Four keys on a truck's handle work lift, lower, horn and drive programme. One part should form all four, between the circuit board and the plastic shell. Heights are from the board's face.

- Four push switches in a 22 x 22 square, their buttons 5 high.
- The shell has a round hole over each switch, 13.6 in diameter at height 7.5 and slightly wider outward. Each hole's rim is 17 across.
- The shell's outer face lies about 23 to 25 high.
- The board is 48 wide; screw heads begin 27 from the square's centre.
- Pressed by thumb, often in gloves, thousands of times; dust must stay out.
- 1,000 a year.

One flexible part replaces four keys, four springs and a seal. Silicone stays soft and stands up to repeated bending, and pressing it from a charge suits 1,000 a year.

The base is a tray 44 x 44 and 7.5 high, which fits the board and meets the shell's rims. They hold it down, so it needs no screws. It is hollow with 2 mm walls, and its roof bends when a key goes down.

The keys are 13 in diameter at the root and taper by 0.8, so they leave the mould and don't rub in the 13.6 holes. They stand 27 high, 2 to 4 proud of the shell, with edges rounded to 2.

Each key is hollow up to 9 and solid above, with a 3.5 mm stem in the hollow that ends at 5.2. That is 0.2 above the switch, so no key is pressed at rest.

The hollow ends that low to keep the stem short. With 2 mm walls all round, the hollow would reach up to 25 and the stem would hang 19.8 from the key's top; in silicone of about 3 MPa it would bow at 0.8 to 1.7 N, where a common push switch needs about 1.6 N, and even a straight one would shorten by 0.9. This stem is 3.8 long and shortens by only 0.2. The solid keys take longer to cure in the press, which matters little at 1,000 a year.

The model, in FreeCAD:

```python
"""Keypad. Keys for lift, lower, horn and drive programme; a stem in each key stands over a switch of the board."""

import math
import FreeCAD as App
import Part
from FreeCAD import Vector

SIDES = (-1, 1)
KEY_PITCH = 22
KEY_D = 13
KEYPAD = (44, 44, 7.5)
KEY_TOP, HOLLOW_TOP = 27, 9  # each key is solid above its hollow, so that its stem is short and doesn't bow


def tan(angle):
    return math.tan(math.radians(angle))


def corners(size, centre=(0, 0)):
    return [(centre[0] + i * size[0] / 2, centre[1] + j * size[1] / 2) for i in SIDES for j in SIDES]


def cones(d, z0, z1, spots, draft):
    """Drafted bosses or pins in the open part: d across at z0, wider toward z1."""
    return [Part.makeCone(d / 2, d / 2 + (z1 - z0) * tan(draft), z1 - z0, Vector(*spot, z0)) for spot in spots]


def rounded_rectangle(length, width, radius, z):
    x, y = length / 2 - radius, width / 2 - radius
    centres = [(x, y), (-x, y), (-x, -y), (x, -y)]
    arcs = [
        Part.makeCircle(radius, Vector(*centre, z), Vector(0, 0, 1), 90 * i, 90 * (i + 1))
        for i, centre in enumerate(centres)
    ]
    edges = []
    for i, arc in enumerate(arcs):
        following = arcs[(i + 1) % 4]
        start = arc.valueAt(arc.LastParameter)
        end = following.valueAt(following.FirstParameter)
        edges += [arc, Part.LineSegment(start, end).toShape()]
    return Part.Wire(edges)


def keypad_room(inset, top):
    height = KEYPAD[2] - inset
    profiles = []
    for z in (0, height):
        offset = inset + z * tan(1)
        profiles.append(rounded_rectangle(KEYPAD[0] - 2 * offset, KEYPAD[1] - 2 * offset, 6 - offset, z))
    room = Part.makeLoft(profiles, True, True)
    keys = [
        Part.makeCone(KEY_D / 2 - inset, KEY_D / 2 - 0.4 - inset, top - 1, Vector(*spot, 1))
        for spot in corners((KEY_PITCH, KEY_PITCH))
    ]
    return room.multiFuse(keys).removeSplitter()


pad = keypad_room(0, KEY_TOP)
pad = pad.makeFillet(2, [e for e in pad.Edges if e.BoundBox.ZMin > KEY_TOP - 0.01])
pad = pad.cut(keypad_room(2, HOLLOW_TOP))
pad = pad.multiFuse(cones(3.5, 5.2, 26, corners((KEY_PITCH, KEY_PITCH)), 1)).removeSplitter()

result = pad
Part.show(result)
```
